This shaft takes up to 10 N m at up to 5,000 rpm from a servo motor and drives a 25-tooth, right-hand bronze wheel of 63.7 mm pitch diameter with 20° flanks, 45 mm away, at 12.5 to 1; the gearbox runs in oil and 300 are built a year. Along the shaft from the mesh towards the motor, two angular contact bearings of 20 mm bore fill 41 to 69 mm and take 1.4 kN of thrust either way, an 18 mm seal lip runs at 83 mm, a coupling with a 15-tooth involute spline of module 1 with 20° flanks takes over from 100 mm, and the motor shaft ends at 116 mm. On the other side a 15 mm bore bearing, free to slide in the housing, stands from 36 to 47 mm, and the shaft goes in from the motor side through a 41 mm shoulder.

A ratio of 12.5 on 25 teeth needs two starts. The wheel's pitch is π x 63.7 / 25 = 8 mm, so the lead is 16 mm. The thread is 31.3 mm outside and passes the 41 mm shoulder.

I turn the shaft from 31CrMoV9, cut the thread and hob the spline. It is then nitrided for hard flanks, which are polished, and the bearing seats are ground. The seal's land is plunge-ground, as turning marks would carry oil out under the lip.

Towards the motor each seat is smaller than the one before: 20 mm for the bearings, 18 mm for the seal, 17 mm over the spline. Bearing pair, lock nut and seal therefore slide on from that end. A 26 mm collar backs the bearing pair, and an M20 x 1 thread behind it takes a lock nut. A circlip groove holds the far bearing.

The waist beside the worm is 19.8 mm, just under the thread's 20.1 mm root, so the tool runs out freely. The 12 mm stem does the same for the spline's hob. It is the thinnest section: 16 x 10,000 / (π x 12³) = 29 MPa in torsion.

The thread's groove ends in the waist, 30 mm from the mesh. A full last turn would run on to 36 mm and nick the worm side of the 26 mm collar, up to 1.9 mm deep. Ended at 30 mm, the groove stays 36 - 30 - 1.9 = 4.1 mm short of the collar, which is left whole. The thread stops at 22 mm, so it is still cut right through.

CAD program (CadQuery, mm):

```python
"""Worm shaft."""

from math import acos, cos, degrees, hypot, pi, radians, sin, tan
import cadquery as cq

K6 = 0.01
BREAK, LEAD_IN, SEAL_LEAD = 0.5, 1, 3
PAIR_D = 20
PAIR_W = 14
FAR_D = 15
FAR_W = 11
INPUT_SEAL_D = 18
CLIPS = {15: (14.3, 1.1, 1, 2.2), 47: (49.5, 1.85, 1.75, 4.4)}  # DIN 471, 472: groove, its width, ring's thickness, its breadth
CENTRES = 45
MODULE = 2.5
TEETH = 25
STARTS = 2
HELIX = 11
FLANK = 20
WHEEL_D = MODULE * TEETH / cos(radians(HELIX))
WORM_D = 2 * CENTRES - WHEEL_D
WORM_TIP, WORM_ROOT = WORM_D + 2 * MODULE, WORM_D - 2.5 * MODULE
WORM_PITCH = round(pi * WHEEL_D / TEETH, 2)
WORM_LEAD = STARTS * WORM_PITCH
WORM_GAP = WORM_PITCH / 2 - 2.5 * MODULE * tan(radians(FLANK))  # at the root
UNDERCUT_W = 2
UNDERCUT = 0.6
WORM_L, WAIST_D, FAR_Z, FAR_END = 44, 19.8, -36, -50
WORM_COLLAR = 26
WORM_COLLAR_L = 5
GROOVE_END = 30  # the thread's groove ends in the waist, short of the collar
PAIR_Z = 41
LAND_END = 89
PAIR_END = PAIR_Z + 2 * PAIR_W
WORM_NUT_END = 80
WORM_NUT_RELIEF = 18.4
SPLINE_M, SPLINE_TEETH, SPLINE_PLAY = 1, 15, 0.12
SPLINE_Z, SPLINE_END, SPLINE_LEAD, STEM_D = 100, 114, 1.2, 12
SPLINE_TIP, SPLINE_ROOT = [SPLINE_M * (SPLINE_TEETH + k) for k in (2, -2.5)]


def polar(r, angle):
    return r * cos(radians(angle)), r * sin(radians(angle))


def barrel(d, z0, z1):
    return cq.Workplane("XY", origin=(0, 0, (z0 + z1) / 2)).cylinder(z1 - z0, d / 2)


def groove(d, floor, z, width):
    return cq.Workplane("XY", origin=(0, 0, z)).circle(d / 2 + 1).circle(floor / 2).extrude(width)


def seal_lead(d, z, length):
    """A 20 degree lead-in for a lip seal, from the end of its land at z."""
    drop = abs(length) * tan(radians(20))
    return (
        cq.Workplane("XZ")
        .polyline([(d / 2 - drop, z), (d / 2 + drop, z), (d / 2 + drop, z + 2 * length)])
        .close()
        .revolve(360, (0, 0, 0), (0, 1, 0))
    )


def spline_teeth(thinning, root):
    """For each involute tooth of the input spline, the points of its rising and of its falling flank."""
    pitch_r, pressure, step = SPLINE_M * SPLINE_TEETH / 2, radians(FLANK), 360 / SPLINE_TEETH
    base_r, root_r, tip_r = pitch_r * cos(pressure), root / 2, pitch_r + 1.15 * SPLINE_M
    radii = [root_r + (tip_r - root_r) * k / 6 for k in range(7)]

    def half(r):
        roll = acos(min(1, base_r / r))
        return step / 4 + degrees(tan(pressure) - pressure - tan(roll) + roll - thinning / 2 / pitch_r)

    return [([polar(r, step * k - half(r)) for r in radii], [polar(r, step * k + half(r)) for r in radii[::-1]]) for k in range(SPLINE_TEETH)]


def spline_gaps(teeth):
    """The ring around the spline's teeth, to be cut away."""
    step = 360 / SPLINE_TEETH
    outline = cq.Workplane("XY", origin=(0, 0, SPLINE_Z)).circle(SPLINE_TIP)
    for k, (rising, falling) in enumerate(teeth):
        following = teeth[(k + 1) % SPLINE_TEETH][0]
        outline = (
            outline.spline(rising)
            .threePointArc(polar(hypot(*falling[0]), step * k), falling[0])
            .spline(falling)
            .threePointArc(polar(hypot(*following[0]), step * (k + 0.5)), following[0])
        )
    return outline.close().extrude(SPLINE_END - SPLINE_Z)


def worm_blank():
    return (
        barrel(WORM_TIP, -WORM_L / 2, WORM_L / 2)
        .edges("%CIRCLE")
        .chamfer((WORM_TIP - WAIST_D) / 2)
        .union(barrel(WAIST_D, FAR_Z, PAIR_Z))
        .union(barrel(FAR_D + K6, FAR_END, FAR_Z).faces("<Z").edges().chamfer(BREAK))
        .union(barrel(WORM_COLLAR, PAIR_Z - WORM_COLLAR_L, PAIR_Z))
        .union(barrel(PAIR_D + K6, PAIR_Z, PAIR_END))
        .union(barrel(PAIR_D, PAIR_END, WORM_NUT_END).faces(">Z").edges().chamfer(LEAD_IN))
        .union(barrel(INPUT_SEAL_D, WORM_NUT_END, LAND_END))
        .cut(seal_lead(INPUT_SEAL_D, LAND_END, -SEAL_LEAD))
        .union(barrel(STEM_D, LAND_END, SPLINE_Z))
        .union(barrel(SPLINE_TIP, SPLINE_Z, SPLINE_END).faces(">Z").edges().chamfer(SPLINE_LEAD))
        .cut(groove(FAR_D, FAR_D - UNDERCUT, FAR_Z, -UNDERCUT_W))
        .cut(groove(PAIR_D, PAIR_D - UNDERCUT, PAIR_Z, UNDERCUT_W))
        .cut(groove(FAR_D, CLIPS[FAR_D][0], FAR_Z - FAR_W, -CLIPS[FAR_D][1]))
        .cut(groove(PAIR_D, WORM_NUT_RELIEF, PAIR_END, -UNDERCUT_W))
    )


root, depth = WORM_ROOT / 2, 2.4 * MODULE
mouth = WORM_GAP / 2 + depth * tan(radians(FLANK))


def thread_turn(rise):
    """One turn of the thread's groove, or the part of it that rises this far along the shaft."""
    return (
        cq.Workplane("XZ")
        .polyline([(root, -WORM_GAP / 2), (root + depth, -mouth), (root + depth, mouth), (root, WORM_GAP / 2)])
        .close()
        .sweep(cq.Wire.makeHelix(WORM_LEAD, rise, WORM_D / 2), isFrenet=True, transition="transformed")
        .val()
    )


shaft = worm_blank().cut(spline_gaps(spline_teeth(SPLINE_PLAY / 2, SPLINE_ROOT)))
for k in range(-5, 3):
    start = (k + 0.5) * WORM_PITCH
    turn = thread_turn(min(WORM_LEAD, GROOVE_END - start))
    # the lands wind round the worm more than once, so their faces stay split at each turn
    shaft = shaft.cut(turn.moved(cq.Location((0, 0, start))), clean=False)

result = shaft
```
